A wall printer's trolley pulls itself along a fixed toothed belt, and two rollers turn the belt up from the track towards the drive pulley. They bear on the smooth back of the belt, which is 15 mm wide, and turn it through about 96° with up to 400 N on each axle. The axles are 54 mm apart, and both strands, about 4 mm thick each, rise between the rollers. Each roller turns on two 8 x 22 x 7 mm bearings with inner rings 2 mm apart, at up to 0.2 m/s of belt speed; 400 a year.

The strands need more than 8 mm between the rollers, so anything well under 46 mm would fit. I choose 32 mm, which leaves 22 mm between them and 5 mm of wall round the bearings. It is a tight reverse bend for the belt, whose life here has to be tested.

The face is plain, because it meets the belt's smooth back, and is 18 mm wide: 1.5 mm spare at each edge. The bearings sit 1 mm below both ends, against a 2 mm rib that matches the gap between their inner rings.

Turned 6061 aluminium holds a truer seat than plastic under this steady load. The seats are 21.99 mm for a light press. They are cut from both ends, so the roller is turned round once, and 0.5 mm chamfers start the bearings straight.

The model, in build123d:

```python
"""Idler roller."""

from build123d import *

EDGE = 0.3
LEAD_IN = 0.5
BEARING_RIB, BEARING_RIB_D = 2, 19  # the roller is caught between its two bearings by a rib
IDLER_D = 32
IDLER_W = 18
IDLER_SEAT = 21.99


def turned(profile, mode=Mode.ADD):
    """A profile of (diameter, z), revolved about z."""
    with BuildSketch(Plane.XZ) as section:
        Polygon(*[(d / 2, z) for d, z in profile], align=None)
    revolve(section.sketch, Axis.Z, mode=mode)


def bearing_pocket(seat, width):
    """One side of the roller's inside, from its end down to the rib."""
    return [(seat + 2 * LEAD_IN, width / 2), (seat, width / 2 - LEAD_IN), (seat, BEARING_RIB / 2), (BEARING_RIB_D, BEARING_RIB / 2)]


def both_sides(half):
    return half + [(d, -z) for d, z in reversed(half)]


end = IDLER_W / 2
with BuildPart() as roller:
    turned(both_sides([(IDLER_D, end - EDGE), (IDLER_D - 2 * EDGE, end), *bearing_pocket(IDLER_SEAT, IDLER_W)]))

result = roller.part
```
